A corrugated cable conduit runs up the outside of a welding robot's lower arm, in a cast channel. It needs a cover that shields it and stops it from creeping along the arm as the joints move.

- Positions are x forward / z up the arm, in mm from the shoulder axis. Heights count from the arm's machined outer face.
- The conduit is 40 mm across and soft enough to be pressed in by 2 mm. It lies in a channel 32 mm deep, entering at -73/192 and leaving at -61/478.
- M5 threads, 12 mm deep, in the face: -117/212, -37/228, -31/432, -104/452.
- Loads are the conduit's tug at both ends and an occasional knock.
- Dust and stray sparks reach it; the arc is at the far end of the arm.
- It comes off whenever the conduit is replaced. Make 4,000 a year.

The conduit stands 40 - 32 = 8 mm out of its channel. A shallow shell 16 mm high with 3 mm walls leaves 13 mm inside, 5 mm over the conduit. At this volume a mould pays, and ABS takes knocks and comes out already coloured.

The end walls do the holding. Each has a notch whose crown lies 6.5 mm above the arm's face, so it presses 1.5 mm into the corrugations. The notch's sides stay clear, and the conduit isn't pinched across.

The four screws sit in notches in the cover's edge, with 3 mm of plastic under each head. Short screws then do, and no head stands out. Inside, these notches form bosses. Their roots have a radius of 1.5 mm, because ABS cracks from sharp corners under a tightened screw. The outer walls lean 3° to leave the mould, and the outer edge is rounded to 7 mm.

The model, in build123d:

```python
"""Harness cover.

x and z are the brief's. y runs to the robot's left from its middle plane, so the arm's outer face lies at y = -138 and the cover rises from it toward -y.
"""

import math
from build123d import *

DIE_DRAFT = 2
CLEARANCE = {3: 3.4, 4: 4.5, 5: 5.5, 6: 6.6, 8: 9, 10: 11, 16: 18}
CAP_HEAD = {3: (5.5, 2.5), 4: (7, 3), 5: (8.5, 4), 6: (10, 5), 8: (13, 6), 10: (16, 8), 16: (24, 14)}  # ISO 4762: head, key
CONDUIT = 40
ARM_OUT = -138
ARM_CHANNEL = -106
HARNESS_COVER_H, NIP = 16, 1.5  # its end walls reach into the conduit's corrugations
COVER_WALL = 3


def right(y, x=0, z=0):
    return Plane((x, y, z), (1, 0, 0), (0, -1, 0))


def left(y, x=0, z=0):
    return Plane((x, y, z), (1, 0, 0), (0, 1, 0))


def outward(side, y, x=0, z=0):
    """A plane that looks out of the left (side 1) or the right (side -1) flank."""
    return left(y, x, z) if side > 0 else right(-y, x, z)


def polar(radius, angle, x=0, y=0):
    return x + radius * math.cos(math.radians(angle)), y + radius * math.sin(math.radians(angle))


def corners(points):
    """The arcs (x, y, radius) that round the corners (x, y, radius) of an anticlockwise polygon; a hollow one has a negative radius."""
    arcs = []
    for before, (x, y, radius), after in zip(points[-1:] + points[:-1], points, points[1:] + points[:1]):
        a, b = (Vector(x, y) - Vector(*before[:2])).normalized(), (Vector(*after[:2]) - Vector(x, y)).normalized()
        radius = math.copysign(radius, a.cross(b).Z)
        reach = radius / (1 + a.dot(b))
        arcs.append((x - (a.Y + b.Y) * reach, y + (a.X + b.X) * reach, radius))
    return arcs


def oblong(x0, x1, y0, y1, radius):
    return corners([(x0, y0, radius), (x1, y0, radius), (x1, y1, radius), (x0, y1, radius)])


def centred(width, height, radius, x=0, y=0):
    return oblong(x - width / 2, x + width / 2, y - height / 2, y + height / 2, radius)


def inset(arcs, by):
    return [(x, y, radius - by) for x, y, radius in arcs]


def tangents(arcs):
    """The straight from each arc to the next, as (start, end, heading)."""
    lines = []
    for (x0, y0, r0), (x1, y1, r1) in zip(arcs, arcs[1:] + arcs[:1]):
        heading = math.degrees(math.atan2(y1 - y0, x1 - x0) - math.asin((r1 - r0) / math.hypot(x1 - x0, y1 - y0)))
        lines.append((polar(r0, heading - 90, x0, y0), polar(r1, heading - 90, x1, y1), heading))
    return lines


def contour(arcs):
    """The sketch that a band wrapped round the arcs encloses."""
    lines = tangents(arcs)
    with BuildSketch() as sketch:
        with BuildLine():
            for (x, y, radius), before, line in zip(arcs, lines[-1:] + lines[:-1], lines):
                sweep = (line[2] - before[2]) % 360 - (360 if radius < 0 else 0)
                if radius:
                    ThreePointArc(before[1], polar(radius, before[2] - 90 + sweep / 2, x, y), line[0])
                Line(line[0], line[1])
        make_face()
    return sketch.sketch


def lobe(arcs, x, y, radius, flare, reach=16):
    """The outline of a screw's boss or notch, which runs out through the nearest edge of the arcs."""
    out = (contour(arcs).wire().closest_points((x, y, 0))[0] - Vector(x, y)).normalized() * reach
    return [(x, y, radius), (x + out.X, y + out.Y, radius + flare)]


def prism(plane, arcs, height, draft=0, edge=0):
    """An outline extruded from the plane with draft, its far edge rounded."""
    with BuildPart() as part:
        extrude(contour(arcs), height, dir=(0, 0, 1), taper=draft)
        if edge:
            fillet(part.faces().sort_by(Axis.Z)[-1].edges(), edge)
    return plane.location * part.part


def slab(arcs, y0, y1, draft=0, edge=0):
    """A side outline (x, z) extruded across the robot from y0 to y1."""
    if y1 < y0:
        return prism(right(y0), arcs, y0 - y1, draft, edge)
    return prism(left(y0), [(x, -z, radius) for x, z, radius in reversed(arcs)], y1 - y0, draft, edge)


def cast_round(profile, plane=Plane.XY):
    """A round body of a casting, from an anticlockwise half section (radius, z, corner radius)."""
    with BuildPart() as part:
        revolve(Plane.XZ * contour(corners(profile)), Axis.Z)
    return plane.location * part.part


def cut(*features):
    """Takes machined features from the part that is being built."""
    add([cutter for feature in features for cutter in feature.cutters()], mode=Mode.SUBTRACT)


HARNESS_COVER = corners([(-128, 188, 9), (-30, 198, 9), (-26, 400, 260), (-15, 468, 9), (-104, 496, 9), (-125, 420, 260)])
CONDUIT_NOTCHES = [(-74, 194), (-60, 480)]
HARNESS_COVER_SCREWS = [(-117, 212), (-37, 228), (-31, 432), (-104, 452)]


def scallops(arcs, screws, size, y, height, land, flare=2):
    """The notches in a cover's edge for the heads of its screws, with their cored holes, and the bosses that these raise inside it."""
    side, lean = math.copysign(1, y), math.tan(math.radians(DIE_DRAFT))
    radius, crown = CAP_HEAD[size][0] / 2 + 1 + height * lean, y + side * (height + 1)
    notches = [slab(lobe(arcs, x, z, radius, flare), crown, y + side * land, DIE_DRAFT, 0.6) for x, z in screws]
    holes = [cast_round([(0, -1, 0), (CLEARANCE[size] / 2, -1, 0), (CLEARANCE[size] / 2 + 6 * lean, 5, 0), (0, 5, 0)], outward(side, abs(y), x, z)) for x, z in screws]
    return notches + holes, [slab(lobe(arcs, x, z, radius + COVER_WALL, flare), crown, y - 2 * side, DIE_DRAFT) for x, z in screws]


def make_cover(outer, room, *holes):
    with BuildPart() as cover:
        add(outer)
        add(room, mode=Mode.SUBTRACT)
        if holes:
            cut(*holes)
    return cover.part


def harness_cover_forms():
    """The outer form of the lower arm's cover, and the room in it with a notch at each end for the conduit."""
    notches, bosses = scallops(HARNESS_COVER, HARNESS_COVER_SCREWS, 5, ARM_OUT, HARNESS_COVER_H, COVER_WALL)
    with BuildPart() as outer:
        add(slab(HARNESS_COVER, ARM_OUT, ARM_OUT - HARNESS_COVER_H, 3, 7))
        add(notches, mode=Mode.SUBTRACT)
    with BuildPart() as room:
        add(slab(inset(HARNESS_COVER, COVER_WALL), ARM_OUT + 1, ARM_OUT - HARNESS_COVER_H + COVER_WALL, 3, 4))
        add(bosses, mode=Mode.SUBTRACT)
        fillet(room.edges(Select.NEW).filter_by(lambda edge: edge.center().Y < ARM_OUT), COVER_WALL / 2)  # where the bosses meet roof and wall
        add([slab(centred(42, 50, 14, x, z), ARM_OUT + 1, ARM_CHANNEL - CONDUIT + NIP, 30, 8) for x, z in CONDUIT_NOTCHES])
    return outer.part, room.part


result = make_cover(*harness_cover_forms())
```
